The foot of a kitchen robot needs a wall round it that can be wiped clean and fitted after the arm is standing, so it comes as two equal halves, 1,000 pieces a year. Measured from the centre of the counter plate's underside, that plate is 326 x 266 mm with 8 mm corners and 15 mm thick. Two brackets inside offer flat faces at y = ±133.5 mm, each with an M4 thread at x = ±64 mm, 72 mm up. A 1.5 mm deck lies on the wall's top edge, with its upper face 158 mm above the counter. The two halves meet at x = 0, where sealant closes the joint. Outside, keep within 400 x 320 mm. It carries no load but the odd knock, and meets hot fat and detergent.

Each half is a U of 1.5 mm stainless 304, laser-cut flat and folded twice. Sheet of this thickness matches the deck, so their edge can be welded and ground flush, and nothing needs painting near the fat.

The inside measures 327 x 267 mm over both halves, which leaves 0.5 mm round the plate. The bends have an 8 mm inside radius, folded over a round punch; they follow the plate's corners and wipe clean more easily than sharp ones.

The wall is 156.5 mm high, so that the deck brings it to 158. Each half ends 0.3 mm short of the middle, and the 0.6 mm split takes the sealant. One 5 mm hole in each leg meets the bracket's M4 thread with 0.5 mm to spare on each side, enough to align the halves before the screws are tightened.

CAD program (CadQuery, mm):

```python
"""Cover skirt."""

import cadquery as cq

COVER_W, COVER_D, COVER_H, COVER_T, COVER_R = 330, 270, 158, 1.5, 8
COVER_SCREW_X, COVER_SCREW_Z, COVER_GAP = 64, 72, 0.3
INNER_W, INNER_D = COVER_W - 2 * COVER_T, COVER_D - 2 * COVER_T
SKIRT_H = COVER_H - COVER_T

outer = (
    cq.Workplane("XY")
    .box(COVER_W, COVER_D, SKIRT_H, centered=(True, True, False))
    .edges("|Z")
    .fillet(COVER_R + COVER_T)
)
inner = (
    cq.Workplane("XY")
    .box(INNER_W, INNER_D, SKIRT_H, centered=(True, True, False))
    .edges("|Z")
    .fillet(COVER_R)
)
half = cq.Workplane("XY", origin=(COVER_GAP, 0, 0)).box(
    COVER_W, 2 * COVER_D, SKIRT_H, centered=(False, True, False)
)
screw_holes = (
    cq.Workplane("XZ", origin=(COVER_SCREW_X, 0, COVER_SCREW_Z))
    .circle(2.5)
    .extrude(COVER_D, both=True)
)

result = outer.cut(inner).intersect(half).cut(screw_holes)
```
